This is the shell of a robot's camera head, open at the top. Datum: pan axis at the rim, x sideways, y backward, z up.

- Lid: 116 x 172 x 4, centred at y = 18.5 and flush with the rim, M3 screws at x = ±53, y = -62 and 99.
- Tilt axis: along x at y = -12, z = -80. Bearing caps seat at x = ±60.5, each with a 46 mm spigot and three M3 screws on a 53 mm circle.
- Tilt stops: 4 mm pins in each side, 26.3 mm before and behind the axis, at z = -73.7.
- Worm bracket: its foot at x = -56.5, M4 screws at y = -28 and 4, z = -115. It must shift to set the gear mesh.
- Inside, the tilt motor reaches y = 77 and z = -134; the pan motor reaches y = 89.

Dripping water, dust. The lid, the bearing caps and each screw through the walls are bedded in sealing compound. 100 a year.

One closed shell keeps water out better than joined sheets. Milled from solid, it would start as a block of 8.5 kg to leave about 0.9 kg. So it is investment cast in A356, and only the rim, lid seat, side faces, bracket's seat, bores and screw holes are machined. Powder coat finishes it.

Front, back and floor are 2.5 mm. The side walls are 4 mm, as the bracket's foot and the caps' seats require, which gives the caps' M3 screws eight turns of thread. Four corner columns take the lid's screws, and the lid lies in a seat 4 mm deep.

The shell is 121 x 175 x 148 mm. The lid sets its length and the tilt motor its depth. The lower edges slope at the sides and back, still clear of the motor.

Two 5.5 mm holes for the bracket's M4 screws let it move until the worm runs without play. The stop pins are pressed into reamed holes.

The part in build123d (millimetres):

```python
"""Head housing."""

import math
from dataclasses import dataclass
from build123d import *

HOUSING_W, HOUSING_FRONT, HOUSING_BACK, HOUSING_Z, HOUSING_H = 121, -69, 106, -215, 148
CHIN_H, CHIN_SIDE, CHIN_BACK = 20, 6.5, 55
HOUSING_SIDE, HOUSING_WALL = 4, 2.5
LID_T = 4
LID_RIM = 1.2
LID_R = 4
LID_SCREWS = [(x, y) for x in (-53, 53) for y in (HOUSING_FRONT + 7, HOUSING_BACK - 7)]
TILT_Y, TILT_Z = -12, -295
WORM_BRACKET_SCREWS, MESH_HOLE = [(35, -16), (35, 16)], 5.5  # the bracket shifts in these holes until the worm runs without play
CAP_D = 46
CAP_T = 3
CAP_PCD = 53
TILT_RANGE = 95
TILT_PIN = 4
TILT_PIN_R = 27
PITCH = {2: 0.4, 3: 0.5, 4: 0.7, 5: 0.8, 6: 1, 8: 1.25, 10: 1.5, 25: 1.5}
PRESS = 0.02  # what a seat is smaller than the pin or ring that is pressed into it
CUT = Mode.SUBTRACT


@dataclass
class Holes:
    """Like holes in one face, whose z points out of the metal. kind: drill, tap, ream, bore (to size, with a flat floor), sink (a counterbore), or mouth (only the lead-in)."""

    kind: str
    d: float
    face: Plane
    points: list
    depth: float
    through: bool = False
    mouth: float = 0  # diameter of a countersink or lead-in, 90 degrees
    fine: float = 0  # pitch of a fine thread

    def pitch(self):
        return self.fine or PITCH[self.d]

    def pilot(self):
        """Diameter and depth of a tapped hole's core."""
        return round(self.d - self.pitch() + 0.01, 1), self.depth + 2 * self.pitch()

    def seats(self, lift=0.0):
        """Where the screws or pins of these holes stand."""
        return [self.face.location * Pos(x, y, lift) for x, y in self.points]


def top(z):
    """A face that looks up; points are x, y."""
    return Plane.XY.offset(z)


def front(y):
    """A face that looks to -y; points are x, z."""
    return Plane((0, y, 0), (1, 0, 0), (0, -1, 0))


def flank(x, side):
    """A face that looks to side * x; points are side * y, z."""
    return Plane((x, 0, 0), (0, side, 0), (side, 0, 0))


def circle(pcd, count, start=0, at=(0, 0)):
    turns = [math.radians(start + 360 * k / count) for k in range(count)]
    return [(at[0] + pcd / 2 * math.cos(t), at[1] + pcd / 2 * math.sin(t)) for t in turns]


def pinned(d, face, points, depth, through=True):
    """Seats that pins are pressed into, from this face."""
    return Holes("ream", d - PRESS, face, points, depth, through, d + 0.8)


def drill(holes):
    for h in holes:
        with Locations(*h.seats()):
            Cylinder(h.d / 2, h.depth, align=(Align.CENTER, Align.CENTER, Align.MAX), mode=CUT)
            if h.kind == "tap" and not h.through:
                Cylinder(h.pilot()[0] / 2, h.pilot()[1], align=(Align.CENTER, Align.CENTER, Align.MAX), mode=CUT)
            if h.mouth:
                Cone(h.d / 2, h.mouth / 2, (h.mouth - h.d) / 2, align=(Align.CENTER, Align.CENTER, Align.MAX), mode=CUT)


TILT_PIN_TURN = TILT_RANGE + math.degrees(math.asin(TILT_PIN / TILT_PIN_R))
TILT_CAP_PINS = Holes("drill", TILT_PIN + 0.1, top(CAP_T), [circle(2 * TILT_PIN_R, 1, side * TILT_PIN_TURN)[0] for side in (-1, 1)], CAP_T, True)
LID_SIZE = (HOUSING_W - 2 * LID_RIM - 2, HOUSING_BACK - HOUSING_FRONT - 2 * LID_RIM)
HOUSING_MID = (HOUSING_FRONT + HOUSING_BACK) / 2
AXIS_ON = lambda side: (side * TILT_Y, TILT_Z - HOUSING_Z)
HOUSING_BRACKET = Holes("drill", MESH_HOLE, flank(-HOUSING_W / 2, -1), [(AXIS_ON(-1)[0] - y, AXIS_ON(-1)[1] - x) for x, y in WORM_BRACKET_SCREWS], HOUSING_SIDE, True)
HOUSING_PINS = [pinned(TILT_PIN, flank(s * HOUSING_W / 2, s), [(AXIS_ON(s)[0] + y, AXIS_ON(s)[1] - x) for x, y in TILT_CAP_PINS.points], HOUSING_SIDE) for s in (-1, 1)]
HOUSING_HOLES = [HOUSING_BRACKET, *HOUSING_PINS, Holes("tap", 3, top(-LID_T), LID_SCREWS, 8),
                 *(Holes("bore", CAP_D, flank(s * HOUSING_W / 2, s), [AXIS_ON(s)], HOUSING_SIDE, True, CAP_D + 0.6) for s in (-1, 1)),
                 *(Holes("tap", 3, flank(s * HOUSING_W / 2, s), circle(CAP_PCD, 3, 90, AXIS_ON(s)), HOUSING_SIDE, True) for s in (-1, 1))]


def housing_body(side, wall):
    """The housing's shape; with walls, the room inside it."""
    x, knee, floor = HOUSING_W / 2 - side, CHIN_H - HOUSING_H, wall - HOUSING_H
    with BuildPart() as body:
        with BuildSketch(front(HOUSING_FRONT + wall)):
            Polygon((x, 0), (-x, 0), (-x, knee - wall), (CHIN_SIDE - x - wall / 2, floor), (x - CHIN_SIDE + wall / 2, floor), (x, knee - wall), align=None)
        extrude(amount=HOUSING_FRONT - HOUSING_BACK + 2 * wall)
        with BuildSketch(Plane.YZ):
            Polygon((HOUSING_BACK - CHIN_BACK - wall / 4, floor), (HOUSING_BACK, floor), (HOUSING_BACK, knee + wall), align=None)
        extrude(amount=x, both=True, mode=CUT)
    return body.part


def housing_room():
    plain = housing_body(HOUSING_SIDE, HOUSING_WALL)
    with BuildPart() as room:
        add(plain)
        fillet([edge for edge in room.edges() if edge.center().Z < -1], 1)
        with BuildSketch():  # corner columns for the lid's screws
            with Locations(*[(x + math.copysign(2, x), y + math.copysign(2, y)) for x, y in LID_SCREWS]):
                RectangleRounded(11, 11, 3.5)
        extrude(amount=-HOUSING_H, mode=CUT)
    return room.part


holes = HOUSING_HOLES

outside, room = housing_body(0, 0), housing_room()
with BuildPart() as housing:
    add(outside)
    add(room, mode=CUT)
    with BuildSketch():  # seat of the lid
        with Locations((0, HOUSING_MID)):
            RectangleRounded(*LID_SIZE, LID_R)
    extrude(amount=-LID_T, mode=CUT)
    drill(holes)

result = housing.part
```
